Side wall of a busway plug's steel box, on the handle's side. It comes off for service.

- Datum: the handle shaft's axis on the wall's outer face.
- It closes a wrapper whose inside runs from 204 above the axis to 402 below, and to 238 behind. The wrapper's front lips, 2 thick with their face 144.5 in front of the axis, end 188 above it and 386 below.
- Wrapper screws, 4.8 mm tapping, 11 inside the outer face: five at 70 on top and bottom, rearmost 215 behind; five at 130 on the back, topmost 161 up.
- The door's strip, 8 wide, seals 144.5 in front of the axis.
- A hub of 40 diameter turns through the wall, with a rubber seal of 60 outside diameter round it.
- Door latch: M6 pivot 105 forward and 88 up; second M6 screw 99 forward and 56 up. Both are fitted from outside with the box closed.
- Padlock bracket centred 75 from the axis, 28 degrees below level toward the door. A 250 N pull on the 250 mm handle puts 250 x 250 / 75 = 833 N on it, 36 off the wall.
- IP40, earthed, 600 a year.

This wall has to unscrew, seal on four sides and hold a locked handle. A shallow pan of 2 mm DC01, laser cut with four flanges, does all three, with sealer in its corners.

- **Flanges:** those at top, bottom and back are 20 mm wide and lie inside the wrapper. Their 3.8 mm pilot holes take the tapping screws, 11 mm from the outer face and so clear of the bend. The front flange is 18 mm and gives the door strip its seat.
- **Corners:** seam sealer fills the reliefs between the flanges once the wall is screwed on. Without it they leave openings of about 4 x 4 mm at the back corners and 2 x 16.5 mm at the front ones, behind the wrapper's lips, and the wall misses IP40, which keeps out a 1 mm wire. Taking the wall off cuts the sealer, so all four must be filled again after each service.
- **Shaft hole:** 46 mm leaves 3 mm round the hub, so the wall never carries the shaft; the rubber seal closes the gap.
- **Padlock bracket:** four 5.2 mm holes take 5 mm rivets, 28 mm apart along the pull. The pull acts 36 mm off the wall, so it tips the bracket and draws two rivets with 833 x 36 / 28 / 2 = 535 N each, besides 833 / 4 = 208 N of shear.
- **Latch:** two 8.7 mm holes take clinch nuts, as nobody can hold a loose nut inside the closed box.
- **Finish:** powder coat, with seams and nut seats masked for earthing.

CAD program (FreeCAD, mm):

```python
"""Right wall. The origin is on its outer face, 150 in front of the handle shaft's axis and 99 below it; Y runs to the back and Z up."""

import FreeCAD as App
import Part
from FreeCAD import Vector

SHEET = 2
BOX_W, BOX_H, FRONT, BACK = 458, 610, 5.5, 390
LIP, FLANGE = 18, 20
WALL, TOP = BOX_W / 2, BOX_H / 2
SEAM_X = 218
SEAM_PILOT = 3.8
END_SCREWS = [(SEAM_X, 85 + 70 * i) for i in range(5)]
BACK_SCREWS = [(SEAM_X, -260 + 130 * i) for i in range(5)]
AXIS_Y, AXIS_Z = 150, 99
HANDLE_ON = 18
HANDLE_SWING = 100
PADLOCK_R = 75
LOCK_RIVETS = [(y, PADLOCK_R + z) for y in (-14, 14) for z in (-33.5, 33.5)]
HUB_D = 40
LATCH_AT = (WALL + 3.6, 45, 187)
LATCH_SCREWS = [(0, 0), (6, -32)]
CLINCH_HOLE = 8.7
X, Y, Z = Vector(1, 0, 0), Vector(0, 1, 0), Vector(0, 0, 1)


def channel(low, high, low_flange, high_flange, length):
    """Sheet bent twice, its web outside at x = 0, extruded up from XY; the inside radius is one thickness."""
    outline = [
        (-low_flange, low), (0, low), (0, high), (-high_flange, high),
        (-high_flange, high - SHEET), (-SHEET, high - SHEET),
        (-SHEET, low + SHEET), (-low_flange, low + SHEET),
    ]
    points = [Vector(x, y, 0) for x, y in outline]
    shape = Part.Face(Part.makePolygon(points + points[:1])).extrude(Z * length)
    for x, radius in ((0, 2 * SHEET), (-SHEET, SHEET)):
        bends = [e for e in shape.Edges
                 if abs(e.CenterOfMass.x - x) < 1e-4 and abs(e.BoundBox.ZLength - length) < 1e-3]
        shape = shape.makeFillet(radius, bends)
    return shape


def pierce(shape, axis, points, d, reach=7):
    return shape.cut([Part.makeCylinder(d / 2, 2 * reach, p - axis * reach, axis) for p in points])


def make_wall():
    """Right side wall: a pan whose flanges lie inside the wrapper. It unscrews for service."""
    top, back = TOP - SHEET, BACK - 1.5 * SHEET
    half = TOP - 3 * SHEET
    wall = channel(FRONT, BACK - SHEET, LIP, FLANGE, 2 * half).translated(Vector(0, 0, -half))
    notch = Vector(3 * LIP, 4 * SHEET, 2 * LIP + 1)
    wall = wall.cut([
        Part.makeBox(notch.x, notch.y, notch.z, Vector(0, FRONT, z) - notch * 0.5)
        for z in (TOP, -TOP)
    ])
    ends = channel(-top, top, FLANGE, FLANGE, BACK - FRONT - 5 * SHEET)
    ends.Placement = App.Placement(Vector(0, BACK - 3 * SHEET, 0), App.Rotation(X, 90))
    wall = wall.fuse(ends).removeSplitter()  # seam sealer fills the corner reliefs once the wall is screwed on
    wall = pierce(wall, Z, [Vector(x - WALL, y, 0) for x, y in END_SCREWS], SEAM_PILOT, TOP)
    return pierce(wall, Y, [Vector(x - WALL, back, z) for x, z in BACK_SCREWS], SEAM_PILOT)


lock = App.Placement(Vector(0, AXIS_Y, AXIS_Z), App.Rotation(X, HANDLE_ON + HANDLE_SWING))
latch = Vector(0, *LATCH_AT[1:])
wall = make_wall()
wall = pierce(wall, X, [Vector(0, AXIS_Y, AXIS_Z)], HUB_D + 6)
wall = pierce(wall, X, [lock.multVec(Vector(0, y, z)) for y, z in LOCK_RIVETS], 5.2)
wall = pierce(wall, X, [latch + Vector(0, y, z) for y, z in LATCH_SCREWS], CLINCH_HOLE)

result = wall
Part.show(result)
```
